This piece joins a mannequin's left ankle to its sole. Datum: the ankle axis, and the joint face square to it, which looks toward the body's middle. The sole's top is 106.8 mm below the axis and is screwed on from underneath.

The shin's half of the joint turns against a friction washer, 37 mm across and 1.5 mm thick, that sits on your face and must stand 0.5 mm proud. Provide for a 12 mm axle seated to 5 mm depth with an M5 screw, a pressed 5 mm stop pin 14.5 mm below the axis, and two removable 5 mm lock pins 14.5 mm ahead of it and behind it. Each lock pin is gripped by a small O-ring under an 8 x 3 mm collar on the outer side.

With the feet anchored, a push on the chest brings 55 N m at the ankle and 60 N m at the sole, fore and aft. Indoors. We build ten a year.

A moment of 60 N m and a set of accurate pin holes call for metal. I mill the post from 18 mm 6061-T6, with the joint face and its holes cut in one setting so that axle and pins stay true to each other.

A 40 mm drum holds the joint. The washer lies in a recess 1 mm deep, which leaves it the 0.5 mm it needs. Below the drum a bar 16 mm wide runs down to the sole. Its modulus is 18 × 16² / 6 = 768 mm³, so 60 N m gives 78 MPa, about a third of yield. The inside corners have 6.5 mm fillets.

The bar alone would be too short a foot for that moment. A toe, 18 mm high, reaches 48 mm forward and lets me put two M4 threads 40 mm apart. The far screw then works on a 48 mm lever and sees about 1.2 kN, whichever way the body is pushed.

CAD program (CadQuery, mm):

```python
"""Left foot post.

The origin lies on the ankle axis, in the joint face. X runs down to the sole, Y to the back and Z outward, away from the shin.
"""

import math
import cadquery as cq

EDGE = 0.4  # lead-in of every fitted hole
DOWEL_GRIP = 0.03  # a dowel's seat is cut with an undersize reamer
REAMER_ROOM = 0.7  # a blind hole is drilled this much deeper than it is reamed
SUNK = 0.2  # countersunk heads lie this far under the face
HIP_Z = 858
THIGH = 351
SHIN = 392
SHIN_LEAN = 5.5
SLIM_BONE = 16
FOOT_BONE = 18
BONE_FILLET = 6.5  # where a bar meets its drum
ANKLE_D = 40
ANKLE_Z = HIP_Z - THIGH - SHIN * math.cos(math.radians(SHIN_LEAN))
LARGE = dict(axle=12, seat=5, screw=5, screw_length=30, floor=9, stack=4.5, pin=5)
ANKLE = dict(size=LARGE, washer=37, pin_circle=14.5, pin_length=16, locks=(90, 270))  # locks: angles of the lock pins from the stop pin
RECESS = 1
BUSH_WALL = 1
AXLE_HEAD = 2.5
PIN_PROUD = 4.5
CORD_GROOVE = 1.3
LOCK_COLLAR, LOCK_GLAND = (8, 3), 0.75  # an O-ring under a collar grips each lock pin with about 5 N, pushed home or drawn back
PAD = 2
SOLE = 8
SOLE_TOP = PAD + SOLE
FOOT_TOE = (48, 18)
FOOT_POST_SCREWS = (0, -40)
THREAD_PITCH = {2.5: 0.45, 3: 0.5, 4: 0.7, 5: 0.8, 6: 1, 8: 1, 12: 1.75}  # M8 is the fine one
TAP_DRILL = {2.5: 2.05, 3: 2.5, 4: 3.3, 5: 4.2, 6: 5, 8: 7, 12: 10.2}


def drill(body, plane, points, *steps):
    """Cuts holes along the plane's normal. Each step is a diameter and its depth from the plane."""
    for d, depth in steps:
        body = body.cut(cq.Workplane(plane).pushPoints(points).circle(d / 2).extrude(depth))
    return body


def tapped(screw, depth):
    """The steps of a blind tapped hole."""
    return (TAP_DRILL[screw], depth + 2 * THREAD_PITCH[screw]), (screw, depth)


def polar(radius, angle):
    return radius * math.cos(math.radians(angle)), radius * math.sin(math.radians(angle))


def axle_top(size):
    return size["floor"] + BUSH_WALL + size["stack"] + AXLE_HEAD


FOOT_POST = ANKLE_Z - SOLE_TOP

# The drum, the bar and the toe
part = (
    cq.Workplane("XY")
    .circle(ANKLE_D / 2)
    .extrude(FOOT_BONE)
    .union(cq.Workplane("XY").box(FOOT_POST, SLIM_BONE, FOOT_BONE, centered=(False, True, False)))
    .union(
        cq.Workplane("XY", origin=(FOOT_POST - FOOT_TOE[1], -FOOT_TOE[0], 0))
        .box(FOOT_TOE[1], FOOT_TOE[0], FOOT_BONE, centered=False)
    )
)

# The vertices at which the outline turns inward
part = (
    part.edges("|Z")
    .filter(lambda e: abs(abs(e.Center().y) - SLIM_BONE / 2) < 0.01 and e.Center().x < FOOT_POST - 1)
    .fillet(BONE_FILLET)
)

# The seat half of the ankle pivot
size = ANKLE["size"]
reach = size["screw_length"] - axle_top(size) + SUNK
thread = round(reach - size["seat"] + 1.6 * THREAD_PITCH[size["screw"]], 1)
dowel = size["pin"] - DOWEL_GRIP
dowel_depth = ANKLE["pin_length"] - PIN_PROUD - RECESS
locks = [polar(ANKLE["pin_circle"], angle) for angle in ANKLE["locks"]]
recess_floor = cq.Plane.XY((0, 0, RECESS))

part = drill(part, cq.Plane.XY(), [(0, 0)], (ANKLE["washer"] + 0.4, RECESS))
part = drill(part, recess_floor, [(0, 0)], (size["axle"], size["seat"] - RECESS))
part = drill(part, cq.Plane.XY((0, 0, size["seat"])), [(0, 0)], *tapped(size["screw"], thread))
part = drill(
    part, recess_floor, [(ANKLE["pin_circle"], 0)],
    (round(dowel - 0.2, 1), dowel_depth + REAMER_ROOM), (dowel, dowel_depth),
)
part = drill(part, recess_floor, locks, (size["pin"], FOOT_BONE - RECESS))

# Lead-ins of the axle, dowel and lock pin holes
rim = ANKLE["washer"] / 2 - 0.5
part = part.edges(
    cq.selectors.BoxSelector((-rim, -rim, RECESS - 0.1), (rim, rim, RECESS + 0.1), boundingbox=True)
).chamfer(EDGE)

# The seats of each lock pin's collar and, under it, of its O-ring
part = drill(
    part, cq.Plane((0, 0, FOOT_BONE), xDir=(1, 0, 0), normal=(0, 0, -1)), locks,
    (LOCK_COLLAR[0] + 0.1, LOCK_COLLAR[1]),
    (size["pin"] + 2 * LOCK_GLAND, LOCK_COLLAR[1] + CORD_GROOVE),
)

# The sole's screws
part = drill(
    part, cq.Plane((FOOT_POST, 0, FOOT_BONE / 2), xDir=(0, 1, 0), normal=(-1, 0, 0)),
    [(y, 0) for y in FOOT_POST_SCREWS], *tapped(4, 13.5),
)

result = part
```
